This closes the cable box on a welding robot's turret and carries the fittings where current, gas and signals change cables. With x from the turning axis and z from the robot's mounting face, in mm, M5 threads lie at (-190, 187), (0, 187), (196, 187), (196, 247), (132, 299), (-28, 299) and (-190, 263); the box's rim runs 8 to 11 mm outside them. It holds a 350 A terminal with a 20 mm spigot at (-170, 226) and M4 screws at (-152, 209) and (-152, 243), a gas union M10 at (62, 278), a cable bracket on M4 screws at (75, 212) and (98, 206), pulled with 50 N, and inside a connector block on M3 screws at (-10, 228) and (50, 228). 24 a year, in spatter.

All the fittings but the gas union are held by small screws, so the sheet itself should hold their threads. Otherwise someone must reach nuts inside a full cable box. S235 sheet 4 mm thick gives almost six turns of M4 and eight of M3, enough for a 50 N cable pull.

It is laser-cut flat, tapped and painted. The outline follows the box, with rounded corners, and stays just within its rim so that no edge stands out to catch a cable.

Seven 5.5 mm holes take the M5 screws. The terminal's spigot passes a 20.4 mm hole and the gas union one of 10.4 mm, each with 0.2 mm all round. No bends or ribs are needed: the longest stretch between neighbouring screws is 196 mm.

CAD program (build123d, mm):

```python
"""Turret cover."""

import math
from collections import namedtuple
from build123d import *

Cut = namedtuple("Cut", "kind name side level points size depth extra frame", defaults=[0, Location()])
PITCH = {3: 0.5, 4: 0.7, 5: 0.8, 6: 1, 8: 1.25, 10: 1.5, 12: 1.75, 16: 2, 20: 2.5, 36: 4}
CLEARANCE = {3: 3.4, 4: 4.5, 5: 5.5, 6: 6.6, 8: 9, 10: 11, 12: 13.5, 16: 17.5, 20: 22}


def grid(us, vs):
    return [(u, v) for u in us for v in vs]


def about(centre, points):
    return [(centre[0] + u, centre[1] + v) for u, v in points]


def oblong(width, height, radius, centre=(0, 0)):
    return [(centre[0] + i * width / 2, centre[1] + j * height / 2, radius) for i, j in ((-1, -1), (1, -1), (1, 1), (-1, 1))]


def tapped(name, side, level, points, size, depth, pitch=0):
    return Cut("tap", name, side, level, points, size, depth, pitch or PITCH[size])


LEAD_IN = 0.6
COVER_T = 4
TURRET_BOX = [(-205, 172, 14), (210, 172, 14), (210, 256, 14), (138, 314, 20), (-30, 314, 30), (-205, 276, 14)]
TURRET_BOX_HOLES = [(-190, 187), (0, 187), (196, 187), (196, 247), (132, 299), (-28, 299), (-190, 263)]
TERMINAL_AT, TERMINAL_HOLES, GAS_AT = (-170, 226), grid([18], (-17, 17)), (62, 278)
BRACKET_AT, BRACKET_HOLES = {"turret": Pos(92, 230) * Rot(0, 0, -15), "lower arm": Pos(0, 504) * Rot(0, 0, 30)}, grid((-12, 12), [-22])
BRACKET_THREADS = {body: tapped("bracket screws", "+Z", COVER_T, BRACKET_HOLES, 4, 6)._replace(frame=place) for body, place in BRACKET_AT.items()}
JUNCTION_HOLES = grid((-30, 30), [0])
TURRET_JUNCTION = (20, 228)
TURRET_COVER_CUTS = [tapped("fitting screws", "+Z", COVER_T, about(TERMINAL_AT, TERMINAL_HOLES), 4, 6), BRACKET_THREADS["turret"],
                     tapped("junction block screws", "+Z", COVER_T, about(TURRET_JUNCTION, JUNCTION_HOLES), 3, 6)]
WAYS = {"+X": (1, 0, 0), "-X": (-1, 0, 0), "+Y": (0, 1, 0), "-Y": (0, -1, 0), "+Z": (0, 0, 1), "-Z": (0, 0, -1)}


def spot(side, level, point):
    u, v = point
    return Vector({"X": (level, u, v), "Y": (u, level, v), "Z": (u, v, level)}[side[1]])


def on(side, level, point=(0, 0)):
    """The place on a side of a piece whose z axis points out of it."""
    return Plane(spot(side, level, point), x_dir=(0, 1, 0) if side[1] == "X" else (1, 0, 0), z_dir=WAYS[side]).location


def mouths(cut, frame=Location()):
    return [frame * cut.frame * on(cut.side, cut.level, point) for point in cut.points]


def outline(corners, inset=0):
    """A face from corners (u, v, radius) that run anticlockwise, set in all round."""
    edges, ends = [], []
    for before, (u, v, radius), after in zip([corners[-1], *corners], corners, [*corners[1:], corners[0]]):
        corner = Vector(u, v)
        come, go = (corner - Vector(*before[:2])).normalized(), (Vector(*after[:2]) - corner).normalized()
        turn = math.atan2(come.cross(go).Z, come.dot(go))
        inward = Vector(0, 0, 1).cross(come + go).normalized()
        corner += inward * (inset / math.cos(turn / 2))
        radius = max(radius - inset * math.copysign(1, turn), 1) if radius else 0
        leg, rise = radius * abs(math.tan(turn / 2)), math.copysign(radius / math.cos(turn / 2) - radius, turn)
        ends.append((corner - come * leg, corner + inward * rise, corner + go * leg, radius))
    for (start, middle, end, radius), following in zip(ends, [*ends[1:], ends[0]]):
        edges += [Edge.make_three_point_arc(start, middle, end)] if radius else []
        edges.append(Edge.make_line(end, following[0]))
    return Face(Wire(edges))


def prism(corners, axis, start, end):
    """An outline drawn straight along an axis."""
    plane = {"X": Plane.YZ.offset(start), "Y": Plane.XZ.offset(-start), "Z": Plane.XY.offset(start)}[axis]
    return Solid.extrude(plane * outline(corners), Vector(WAYS["+" + axis]) * (end - start))


def revolved(profile, place=Location()):
    """A profile of (radius, z) turned about the z axis of a place."""
    return place * Solid.revolve(Face(Wire.make_polygon([(r, 0, z) for r, z in profile])), 360, Axis.Z)


def rod(diameter, start, end, place=Location()):
    return place * Solid.make_cylinder(diameter / 2, abs(end - start), Plane.XY.offset(min(start, end)))


def hole_depth(cut):
    """How deep the full diameter of the drill goes."""
    return cut.depth + {"tap": math.ceil(2 * cut.extra), "ream": cut.extra, "drill": 0}[cut.kind]


def drill_size(cut):
    return round(cut.size - {"tap": cut.extra, "ream": 0.2, "drill": 0}[cut.kind], 2)


def cutter(cut):
    """What one feature takes away, at the origin, opening toward +z."""
    if cut.kind in ("drill", "ream", "tap"):
        r, deep = drill_size(cut) / 2, hole_depth(cut)
        mouth = [(cut.size / 2, -cut.depth), (r, -cut.depth)] if cut.kind != "drill" else []
        return revolved([(0, 0.5), (cut.size / 2, 0.5), *mouth[:1 + bool(cut.extra)], (r, -deep), (0, -deep - r * math.tan(math.radians(31)))])
    if cut.kind == "seat":
        r = cut.size / 2
        return revolved([(0, 0), (r + LEAD_IN, 0), (r, -LEAD_IN), (r, -cut.depth), (0, -cut.depth)])
    end = cut.depth if cut.kind == "face" else -cut.depth
    return prism(oblong(*cut.size), "Z", 0, end) if isinstance(cut.size, tuple) else rod(cut.size, 0, end)


def machine(cuts):
    """Cuts the features, one pattern after another, from the part that is being built."""
    for cut in cuts:
        tool = cutter(cut)
        with Locations(*mouths(cut)):
            add(tool, mode=Mode.SUBTRACT)


corners = TURRET_BOX
thickness = COVER_T
holes = [(TURRET_BOX_HOLES, CLEARANCE[5]), ([GAS_AT], 10.4), ([TERMINAL_AT], 20.4)]
cuts = TURRET_COVER_CUTS
inset = 6

with BuildPart() as part:
    with BuildSketch():
        add(outline(corners, inset))
        for points, diameter in holes:
            with Locations(*points):
                Circle(diameter / 2, mode=Mode.SUBTRACT)
    extrude(amount=thickness)
    machine(cuts)

result = part.part
```
